When a sample plate is spilt on an instrument's 304 mm turntable, up to 96 ml runs off the edge, and this part must keep it from the drives and electronics below. It rests on four M4 posts, at x = ±58, 138 mm ahead of the table's axis, and x = ±125, 137 mm behind it; from the same axis the walls stand at x = -159 and 170, the front moulding 180 mm ahead and a tower 166 mm behind. The table's underside is 4.65 mm above the posts, and parts hung from it sweep a 283 mm circle through an opening lined by a ring, 289 mm outside, that stands 2.5 mm above the surface round it. It is wiped with 70% ethanol and lit by UV-C, and 1,000 are made a year.

The spill has to stay on a surface with a large hole in it, so I make a shallow tray. Stainless 304 bears ethanol and UV-C without a coating, and the ring can be welded to it. The sheet is 1.21 mm, laser-cut, with all four edges bent up.

Its floor measures 323 x 328 mm, and up to the edge of a ring 2.5 mm high it would hold (323 × 328 - π/4 × 289²) × 2.5 = 101 ml on a level bench. But the 5 ml to spare are soon gone: on a bench that falls 5 mm in a metre, the liquid spills over the ring's low side when its mean depth is about 0.005 × 144.5 = 0.72 mm less, and such a tray holds only 40.3 × (2.5 - 0.72) = 72 ml. So I weld the ring in 1 mm higher, 3.5 mm above the floor, and the tray holds about 40.3 × (3.5 - 0.72) = 112 ml on that bench. To keep the ring clear of the turning table, the tray must sit 1 mm lower. I ask the base's designer for posts of 99 mm, which are stock ones of 100 mm faced at one end, and the bulkhead's designer to end it 1 mm lower, so that it stays 0.5 mm under the deck. The ring's top is then 1.21 + 3.5 = 4.7 mm above the posts, and 4.65 + 1 - 4.7 = 0.9 mm below the table.

The lips rise 8 mm at the sides and back and 14 mm at the front. They also stiffen the strip left of the opening, which is only 11.6 mm wide. The open corners are filled with sealant, and the four 4 mm holes take pressed-in studs, so none of these stays open. An M4 stud of this kind needs about 7.2 mm from its centre to an edge. At x = ±58 the front two would have only √(58² + 138²) - 144.5 = 5.2 mm, and the sheet would bulge into the opening where the ring goes. So I put these two holes at x = ±64, which gives 7.6 mm, and ask the base's designer to move the two posts, and the holes for their screws, out by the same 6 mm. Liquid that runs down a wall could still pass the 0.5 mm gap beside the lip, so a bead of the same sealant closes it along both side lips once the walls stand; it must be cut before a wall comes off, and laid again afterwards. The model below leaves out the ring, the posts, the bulkhead and the bead.

The part in build123d (millimetres):

```python
"""Deck. A tray; its corners are filled with sealant.

The table's axis is at TABLE_AT, the front is at -y, and z = 0 is the underside, which rests on the posts.
"""

from build123d import *

RIGHT = (1, 0, 0)
LEFT = (-1, 0, 0)
BACK = (0, 1, 0)
FRONT = (0, -1, 0)
UP = (0, 0, 1)
SHEET = 1.52
WALL_X = (-189, 140)
DECK_T = 1.21
DECK_HOLE = 289
DECK_Y = (-430, -102)
DECK_FRONT_LIP = 14
DECK_LIP = 8
DUCT_X = (WALL_X[0] + 0.5, WALL_X[1] - 0.5)
DECK_POSTS = [(-94, -400), (34, -400), (-155, -125), (95, -125)]  # the front studs stay 7.6 mm from the opening's edge
TABLE_AT = (-30, -262)
DECK_X = (DUCT_X[0] + 2 * DECK_T, DUCT_X[1] - 2 * DECK_T)


def drill(places, d, depth=None):
    with Locations(*places):
        Hole(d / 2, depth)


def flange(a, b, out, up, length=0, t=SHEET):
    """A square bend and its leg on the edge from a to b of the sheet's face that looks up."""
    along = Vector(b) - Vector(a)
    with BuildPart() as leg:
        with BuildSketch(Plane(origin=Vector(a) + Vector(up) * t, x_dir=out, z_dir=Vector(out).cross(Vector(up)))):
            Circle(2 * t)
            Circle(t, mode=Mode.SUBTRACT)
            Rectangle(2 * t, 2 * t, align=(Align.MIN, Align.MAX), mode=Mode.INTERSECT)
            if length:
                with Locations((t, 0)):
                    Rectangle(t, length - t, align=Align.MIN)
        extrude(amount=along.length, dir=along.normalized())
    return leg.part


(x0, x1), (y0, y1) = DECK_X, DECK_Y
with BuildPart() as deck:
    with BuildSketch():
        with Locations((x0, y0)):
            Rectangle(x1 - x0, y1 - y0, align=Align.MIN)
        with Locations(TABLE_AT):
            Circle(DECK_HOLE / 2, mode=Mode.SUBTRACT)
    extrude(amount=DECK_T)
    for y, out, lip in ((y0, FRONT, DECK_FRONT_LIP), (y1, BACK, DECK_LIP)):
        add(flange((x0, y, DECK_T), (x1, y, DECK_T), out, UP, lip, DECK_T))
    for x, out in ((x0, LEFT), (x1, RIGHT)):
        add(flange((x, y0, DECK_T), (x, y1, DECK_T), out, UP, DECK_LIP, DECK_T))
    drill(DECK_POSTS, 4)

result = deck.part
```
